Two spray pumps and a flow meter hang under the drone's nose. Please design what carries them.

Datum: the middle of the frame's underside, x to the side, y forward, z up. A cross member has M4 threads in its underside at x = ±80, y = 222, with a 1.5 mm deck beneath it. The pumps, 0.3 kg each, have their axes at x = ±80, y = 280. Their flat backs lie at y = 250, with M4 threads 29 mm either side of the axis at z = -36 and -90. The meter's back lies in the same plane at x = 0, with M3 threads at z = -22 and -34. Its inlet, 13.6 mm across, points aft at z = -56.

The pumps run at 3,000 rpm. Landings may reach five times gravity. Everything here gets wet with pesticide. 500 a year.

All three backs share one plane, so one flat wall can hold them, with a flange on top that reaches back to the two threads. That is a folded sheet, and at 500 a year it needs no tooling of its own. I take 5052, which folds and welds well and stands the wet, and anodise it after welding.

In a hard landing the pumps weigh 0.6 × 9.81 × 5 = 29 N, 58 mm ahead of the screws: 1.7 N m. Spread over the 240 mm flange at 3 mm thickness, that is about 5 MPa. It will be higher beside the two screws, but there is ample room. Vibration matters more, so I turn a 24 mm wing back at each end of the 260 mm wall to stiffen it. But the wings end 5 mm below the flange, and do nothing for the flange itself. If 35 mm of its width works at each screw, the 26 mm from screws to wall have by themselves a stiffness of 70,000 × (70 × 3³ / 12) / 26 = 424,000 N mm/rad, or 424 N m/rad. The pumps would swing on that like 0.6 kg at some 85 mm, 0.0043 kg m², and nod at √(424 / 0.0043) / 2π = 50 Hz. That is their own 3,000 rpm: with a plain flange, the bracket could shake in resonance and crack at the fold.

So a 3 mm gusset is welded in 12 mm to each side of each flange screw, four in all. They reach 30 mm back along the flange, past the screws, and 20 mm down the wall, which leaves 6.5 mm above the windows for the end of the weld. The weld runs all round, so that no crevice holds pesticide. Even at the screws the gussets are 8 mm deep, and raise each 35 mm of flange from 79 to 1,330 mm⁴: 17 times as stiff in bending, or 7,200 N m/rad. The flange can still twist over the 7 mm from each screw's head to its gussets. If 20 mm of it works there, that is 4 × 26,000 × (20 × 3³ / 3) / 7 = 2,700,000 N mm/rad, or 2,700 N m/rad. Together they make 1 / (1 / 7,200 + 1 / 2,700) = 1,960 N m/rad, and the pumps nod at √(1,960 / 0.0043) / 2π = 107 Hz. That is over twice their speed, and leaves room for the give of the wall and the frame, which this sum leaves out.

A 74 × 56 mm window lets the meter's inlet through. Two more behind the pumps, and slots in the wings, save weight. Three spare 4.5 mm holes stand near each end.

CAD program (CadQuery, mm):

```python
"""Pump bracket. A wall with two wings, hung from the front cross member by its flange, with four gussets between them. The origin is the brief's datum, but y runs aft: the nose is toward -y."""

import cadquery as cq

CROSS_Y = (-222, -139, 111, 221)
CROSS_LOW_X = (-158, -80, 80, 158)
CLEAR = {3: 3.4, 4: 4.5, 5: 5.5, 6: 6.6}  # clearance holes
SHEET_T = 1.5
PUMP_AT = (80, -280)
PUMP_WALL_Y, PUMP_WALL_X, PUMP_WALL_LOW, PUMP_WING, PUMP_BOLT_X, PUMP_BOLT_Z = -250, 130, -107, 24, 29, (-36, -90)
PUMP_WALL_T = 3
PUMP_WALL_R = 3.5
METER_BOLT_Z = (-22, -34)
PUMP_MARKS = ((118, -64), (118, -79), (118, -94))
PUMP_GUSSET, PUMP_GUSSET_X = (30, 20, 5), 12  # a gusset: along the flange, down the wall, its blunt ends; how far it stands from a flange screw
SIDES = (1, -1)


def both_sides(points):
    """Half an outline and its mirror image in x."""
    return [*points, *((-x, y) for x, y in reversed(points))]


def block(width, y0, y1, z0, z1):
    """A block centred in x."""
    return cq.Workplane(origin=(0, y0, z0)).box(width, y1 - y0, z1 - z0, centered=(True, False, False))


PUMP_BOLTS = [(i * PUMP_AT[0] + j * PUMP_BOLT_X, z) for i in SIDES for j in SIDES for z in PUMP_BOLT_Z]

t, top, wall = PUMP_WALL_T, -SHEET_T, PUMP_WALL_Y

# The wall and its wings
wing_end, wall_top = wall + PUMP_WING, top - 8
part = (
    block(2 * PUMP_WALL_X, wall, wing_end, PUMP_WALL_LOW, wall_top)
    .edges("|Z and <Y").fillet(PUMP_WALL_R + t)
    .cut(
        block(2 * (PUMP_WALL_X - t), wall + t, wing_end, PUMP_WALL_LOW, wall_top)
        .edges("|Z and <Y").fillet(PUMP_WALL_R)
    )
)

# The flange, bent back from the top of the wall
flange_x, flange_end, flange_low = PUMP_WALL_X - 10, CROSS_Y[0] + 9, top - 12
flange = (
    block(2 * flange_x, wall, flange_end, flange_low, top)
    .edges("|X and >Z and <Y").fillet(PUMP_WALL_R + t)
    .cut(
        block(2 * flange_x, wall + t, flange_end, flange_low, top - t)
        .edges("|X and >Z and <Y").fillet(PUMP_WALL_R)
    )
)
part = part.union(flange)

# Windows and holes in the wall
front = cq.Workplane("XZ", origin=(0, wall, 0))
pump_windows = (
    front.pushPoints([(i * PUMP_AT[0], sum(PUMP_BOLT_Z) / 2) for i in SIDES])
    .rect(38, 64).extrude(-t)
    .edges("|Y").fillet(6)
)
middle_window = front.center(0, -72).rect(74, 56).extrude(-t).edges("|Y").fillet(8)
part = part.cut(pump_windows).cut(middle_window)

front = cq.Workplane("XZ", origin=(0, wall, 0))
bolt_holes = front.pushPoints([*PUMP_BOLTS, *both_sides(PUMP_MARKS)]).circle(CLEAR[4] / 2).extrude(-t)
front = cq.Workplane("XZ", origin=(0, wall, 0))
meter_holes = front.pushPoints([(0, z) for z in METER_BOLT_Z]).circle(CLEAR[3] / 2).extrude(-t)
part = part.cut(bolt_holes).cut(meter_holes)

# Slots in the wings
slots = (
    cq.Workplane("YZ")
    .pushPoints([(wall + 16.5, z) for z in (-34, -80)])
    .slot2D(36, 7, 90)
    .extrude(PUMP_WALL_X, both=True)
)
part = part.cut(slots)

# The gussets are welded in. They come after the slots, which are cut across the whole width
y, z, (back, down, end) = wall + t, top - t, PUMP_GUSSET
for x in [screw + i * PUMP_GUSSET_X for screw in CROSS_LOW_X[1:3] for i in SIDES]:
    gusset = (
        cq.Workplane("YZ", origin=(x, 0, 0))
        .polyline([(y, z), (y, z - down), (y + end, z - down), (y + back, z - end), (y + back, z)])
        .close()
        .extrude(t / 2, both=True)
    )
    part = part.union(gusset)

flange_holes = (
    cq.Workplane(origin=(0, 0, top))
    .pushPoints([(x, CROSS_Y[0]) for x in CROSS_LOW_X[1:3]])
    .circle(CLEAR[4] / 2)
    .extrude(-t)
)
result = part.cut(flange_holes)
```
